- Holds five contacts in a car-charging plug's nose, and contains the resin poured round their crimps, nose down. 240 V.
- Datum: the nose's rear face and axis. Sizes in mm.
- Nose: two pegs, 2.9 across and 2.8 long, 3 up and 20.5 to each side.
- Contacts: collars 1.5 thick lie on the datum. Two, 6.8 up and 7.85 aside: collar 8.4, barrel 6.4. Earth, 10.6 down: 8.4 and 5.4. Two, 5.6 down and 10.65 aside: 5.4 and 2.8. Barrels end 12.5 behind.
- A 1.7 wire runs 3.2 above the earth core's axis. All wires are threaded through before crimping.
- Handle: 25 free to each side, 22.5 below; a rib 3.2 behind the datum has a 40 opening.
- Plugging in pushes the contacts back with up to 75 N together.
- Rain gets in. 4,000 a year.

Two jobs meet here: a plate that backs the collars, and a cup for resin. I mould them as one piece in flame-retardant, glass-filled PBT, since bare live crimps lie inside.

The plate is 3 mm thick and fills the space before the handle's rib. A recess 35 mm across and 1.5 deep takes all five collars, so resin can flow round them. That leaves 1.5 mm of plate behind them, whose bending under the 75 N is to be tested.

The holes clear the barrels by 0.1 mm all round. The earth's is a keyhole, 7.2 long, which also passes the thin wire.

The well is 30 × 32 mm and ends 17.5 behind the nose, 5 beyond the crimps. Its corners have a radius of 10; square ones would hit the rib's 40 mm opening.

Resin runs down a 6 mm hole in the middle, and air leaves by two of 3 mm.

CAD program (CadQuery, mm):

```python
"""Contact retainer. Holds the contacts by their collars; the well behind it surrounds the crimps.

x runs backward along the nose's axis, and y points up; the nose's rear face lies at x = 5.5.
"""

import cadquery as cq

DRAFT, RING_DRAFT = 0.5, 3  # degrees, on the well's walls and on the rim of the collars' recess
ROOT_R, SLIP = 0.6, 0.1  # inside corners, and the gap all round each barrel
EARTH_CORE = 4.7
CONTACTS = {  # places (v, z) and diameter of the barrel
    "power": ([(6.8, -7.85), (6.8, 7.85)], 6.4),
    "earth": ([(-10.6, 0)], 5.4),
    "signal": ([(-5.6, -10.65), (-5.6, 10.65)], 2.8),
}
COLLAR_T = 1.5
SHELL_WALL, CARRIER_T = 2.5, 3
CARRIER = (22.1, 24.3)  # half axes of the retainer, and of the nose's flange below the axis
RETAINER_U = SHELL_WALL + CARRIER_T
RETAINER_PEGS, RETAINER_PEG = [(3, -20.5), (3, 20.5)], 3
COLLAR_ROOM, RESIN_WAYS = 35, [(6, (0, 0)), (3, (0, -12)), (3, (0, 12))]  # the resin runs down the middle way round the collars; the others vent
WELL, WELL_V, WELL_R, WELL_WALL, WELL_U = (30, 32), -2, 10, 1.5, 23  # the cup round the crimps, which is potted
PROXIMITY_D, EARTH_V = 1.7, CONTACTS["earth"][0][0][0]
PROXIMITY_RETURN = (EARTH_V + (EARTH_CORE + PROXIMITY_D) / 2, 0)  # the return wire lies along the earth core and shares its crimp
RETURN_SLOT = PROXIMITY_D + 0.7  # in the retainer, which slides on over both


def across(u):
    """The plane square to the x axis at u; its own x and y are v and z."""
    return cq.Workplane("YZ", origin=(u, 0, 0))


def rounded(width, height, r):
    return cq.Sketch().rect(width, height).vertices().fillet(r)


def well_room():
    """The well round the crimps, and under its floor one room round all five collars."""
    mouth = cq.Plane(origin=(WELL_U, WELL_V, 0), xDir=(0, 1, 0), normal=(-1, 0, 0))
    room = (
        cq.Workplane(mouth)
        .placeSketch(rounded(WELL[0] - 2 * WELL_WALL, WELL[1] - 2 * WELL_WALL, WELL_R - WELL_WALL))
        .extrude(WELL_U - RETAINER_U - CARRIER_T, taper=DRAFT)
        .faces("<X")
        .edges()
        .fillet(ROOT_R)
    )
    for d, place in RESIN_WAYS:
        room = room.union(across(RETAINER_U).pushPoints([place]).circle(d / 2).extrude(CARRIER_T))
    return room.union(across(RETAINER_U).circle(COLLAR_ROOM / 2).extrude(COLLAR_T, taper=RING_DRAFT))


retainer = (
    across(RETAINER_U)
    .ellipse(*CARRIER)
    .pushPoints(RETAINER_PEGS)
    .circle(RETAINER_PEG / 2)
    .extrude(CARRIER_T)
)
well = (
    cq.Workplane("YZ", origin=(RETAINER_U + CARRIER_T, WELL_V, 0))
    .placeSketch(rounded(*WELL, WELL_R))
    .extrude(WELL_U - RETAINER_U - CARRIER_T, taper=DRAFT)
)
# the root of the well
root = cq.selectors.BoxSelector(
    (RETAINER_U + CARRIER_T - 0.1, WELL_V - WELL[0] / 2 - 1, -WELL[1] / 2 - 1),
    (RETAINER_U + CARRIER_T + 0.1, WELL_V + WELL[0] / 2 + 1, WELL[1] / 2 + 1),
    boundingbox=True,
)
retainer = retainer.union(well).edges(root).fillet(ROOT_R)
retainer = retainer.cut(well_room())

for places, barrel in CONTACTS.values():
    retainer = retainer.cut(across(RETAINER_U).pushPoints(places).circle(barrel / 2 + SLIP).extrude(CARRIER_T))

# a slot for the proximity return beside the earth core
retainer = retainer.cut(
    across(RETAINER_U)
    .center((EARTH_V + PROXIMITY_RETURN[0]) / 2, 0)
    .slot2D(PROXIMITY_RETURN[0] - EARTH_V + RETURN_SLOT, RETURN_SLOT)
    .extrude(CARRIER_T)
)

result = retainer
```
